Part of a minimum pressure valve: a spring holds this piston on a check disc until the compressor has built up about 5 bar. Then both rise 8 mm and air leaves at the side. When flow stops, the disc must drop back on its seat by itself.

Heights from the disc's upper face, valve shut:

- Body: aluminium, bore 42 mm. The outlet opens into it up to 24.4.
- Cap at 82, which is also the stop.
- Main spring: 28 outside, 4 wire, 46 long as fitted, under the cap; 377 N shut, 679 N open.
- The disc is 36 across, with a stem 11.92 in diameter and 20 long that must be guided. A small spring, 11 outside and 10 long as fitted, pushes on the stem's end.

Up to 17.6 bar below, open air above. Oil mist at 85 °C. 200 a year.

Three things share one axis: the sliding fit in the body, the main spring and the disc's guide. Turning the skirt and the guide in one chucking keeps the disc square to its seat. C360 brass runs well in the aluminium bore.

The total length is 82 - 8 = 74 mm, so the cap stops the piston after its lift. The lower 30 mm is a nose only 26 mm across, which leaves a ring-shaped way for the air to the outlet. Above it the skirt is 41.92 mm. Its O-ring sits at 45 mm, so it never crosses the outlet's edge.

A 30 mm pocket from above, 38 mm deep, holds the main spring. A 12 mm bore from below, 30 mm deep, guides the stem; with the disc dropped 8 mm, 12 mm of stem is still engaged. A 3 mm cross hole lets air in and out behind the stem. Between the two bores 6 mm remains.

The thinnest wall is 4 mm, at the O-ring's groove. Fully open, 1.76 x 1,385 = 2.4 kN on 427 mm² gives under 6 MPa.

The part in build123d (millimetres):

```python
"""Pressure valve piston."""

from collections import namedtuple
from itertools import pairwise
from build123d import *

SLIDE_GAP = 0.08
GROOVE_W = 1.4
Ring = namedtuple("Ring", "bore cord")
MPV_BORE = 42
MPV_PISTON_L, MPV_NOSE, MPV_POCKET, MPV_RING, MPV_RING_Z = 74, (26, 30), (30, 38), Ring(38, 2.5), 45  # diameter, length
CHECK_STEM = (12, 20)
CHECK_GUIDE_L = 30
X, Y, Z = Vector(1, 0, 0), Vector(0, 1, 0), Vector(0, 0, 1)
HOME = Location()


def at(origin, z=Z, x=None):
    """A place whose z axis, and x axis if given, point as named."""
    return Location(Plane(origin=origin, z_dir=z, x_dir=x or (Y if abs(z.X) > 0.99 else X - z * z.X)))


def spot(place, x=0, y=0, z=0):
    return (place * Pos(x, y, z)).position


def way(place, local=Z):
    return spot(place, *local) - place.position


def raised(places, height):
    return [p * Pos(0, 0, height) for p in places]


Holes = namedtuple("Holes", "places d depth thread pitch thread_depth flat through", defaults=(0, 0, 0, False, False))


def drilled(d, depth, *places, **how):
    """Holes that go down the z of each place: to a drill's point, flat or through."""
    return Holes(places, d, depth, **how)


GUIDE_VENT = drilled(3, MPV_NOSE[0] / 2, at((MPV_NOSE[0] / 2, 0, CHECK_GUIDE_L - 5), X))
CUT = Mode.SUBTRACT


def rod(d, start, end, *places, mode=Mode.ADD):
    """A cylinder along the z of each place."""
    with Locations(*raised(places or [HOME], (start + end) / 2)):
        Cylinder(d / 2, end - start, mode=mode)


def bore(d, start, end, *places):
    rod(d, start, end, *places, mode=CUT)


def turned(points, place=HOME, mode=Mode.ADD):
    """A profile of (radius, z), revolved about the z of the place. A third size rounds that corner."""
    with BuildSketch(Plane(place * Rot(90, 0, 0))) as profile:
        Polygon(*(p[:2] for p in points), align=None)
        for r, z, corner in (p for p in points if len(p) > 2):
            fillet(profile.vertices().sort_by_distance((r, z))[0], corner)
    revolve(profile.sketch, Axis(place.position, way(place)), mode=mode)


def ring(outside, inside, start, end, place=HOME, mode=Mode.ADD):
    turned([(inside / 2, start), (outside / 2, start), (outside / 2, end), (inside / 2, end)], place, mode)


def stepped(start, steps, place=HOME, lead=1):
    """A shaft of (diameter, end) steps, chamfered at both ends."""
    ends = [start, *(z for _, z in steps)]
    line = [(d / 2, z) for (d, _), span in zip(steps, pairwise(ends)) for z in span]
    (r0, z0), (r1, z1) = line[0], line[-1]
    turned([(0, z0), (r0 - lead, z0), (r0, z0 + lead), *line[1:-1], (r1, z1 - lead), (r1 - lead, z1), (0, z1)], place)


def drill(*patterns):
    for holes in patterns:
        r, point = holes.d / 2, 0 if holes.flat or holes.through else 0.3 * holes.d
        thread = [(holes.thread / 2, 0), (holes.thread / 2, -holes.thread_depth)] if holes.thread else []
        core = [(r, -holes.thread_depth), (r, -holes.depth)] if holes.depth > holes.thread_depth else []
        with BuildPart() as hole:
            turned([(0, 0), *thread, *core, (0, -holes.depth - point)])
        with Locations(*holes.places):
            add(hole.part, mode=CUT)


def groove_span(seal, z):
    return z - GROOVE_W * seal.cord / 2, z + GROOVE_W * seal.cord / 2


def piston_groove(seal, z):
    ring(seal.bore + 4 * seal.cord, seal.bore, *groove_span(seal, z), mode=CUT)


with BuildPart() as part:
    stepped(0, [MPV_NOSE, (MPV_BORE - SLIDE_GAP, MPV_PISTON_L)], lead=0.5)
    piston_groove(MPV_RING, MPV_RING_Z)
    bore(MPV_POCKET[0], MPV_PISTON_L - MPV_POCKET[1], MPV_PISTON_L)
    bore(CHECK_STEM[0], 0, CHECK_GUIDE_L)
    drill(GUIDE_VENT)

result = part.part
```
